Each end of a conveyor's idler drum needs a part that carries the drum's shell on a ball bearing 6004 (20 x 42 x 12 mm), which sits on a fixed 20 mm axle. The shell is a steel tube with a bore of 72 mm and an outside diameter of 79.2 mm at its end. Measured from the drum's middle, the tube ends at 204 mm and the bearing's outer face lies at 210 mm. The belt loads each end with 1.1 kN across the axle and may push up to 200 N along it. The drum turns slowly, indoors. 320 are needed a year.

The hub is a stepped ring. Its rim is 6 mm wide and 79.2 mm in diameter, so it fills the space from the tube's end to the bearing's face and runs flush with the tube.

The spigot is 71.7 mm in diameter and 20 mm long, which leaves 0.15 mm all round for retaining compound. The bond covers about 4,280 mm², so a side push of 200 N loads it with only 0.05 MPa. Bonding also spares the thin tube a weld that would pull it out of round.

The bearing seat is bored to 41.98 mm, for a firm fit on the outer ring, and is 12 mm deep. Behind it a 36 mm hole leaves a shoulder 3 mm wide that touches only the outer ring and clears the axle.

Every surface is round about one axis, so the piece is turned from a sawn S235 blank and zinc plated. The bearing seat is masked for the plating: 8 µm of zinc would take 0.016 mm off its bore and nearly double the 0.02 mm squeeze on the outer ring.

The part in FreeCAD (millimetres):

```python
"""Drum hub. Bonded into the tube's end; seat for a bearing 6004.

z = 0 is the bearing's outer face, 210 from the drum's middle; z runs toward the middle.
"""

import FreeCAD as App
import Part
from FreeCAD import Vector

DRUM_D = 80
CROWN = 0.8
DRUM_WALL, HUB_L, HUB_RIM = 4, 26, 6
HUB_D, HUB_SPIGOT = DRUM_D - CROWN, DRUM_D - 2 * DRUM_WALL - 0.3
SEAT_D = 41.98
HUB_SEAT = 12
SHOULDER_D = 36


def turned(profile):
    """Revolves (diameter, z) points about z."""
    points = [Vector(d / 2, 0, z) for d, z in profile]
    face = Part.Face(Part.makePolygon([*points, points[0]]))
    return face.revolve(Vector(0, 0, 0), Vector(0, 0, 1), 360)


result = turned([(SEAT_D + 1, 0), (HUB_D - 2, 0), (HUB_D, 1), (HUB_D, HUB_RIM), (HUB_SPIGOT, HUB_RIM), (HUB_SPIGOT, HUB_L - 1), (HUB_SPIGOT - 2, HUB_L),
                 (SHOULDER_D, HUB_L), (SHOULDER_D, HUB_SEAT), (SEAT_D, HUB_SEAT), (SEAT_D, 0.5)])

Part.show(result)
```
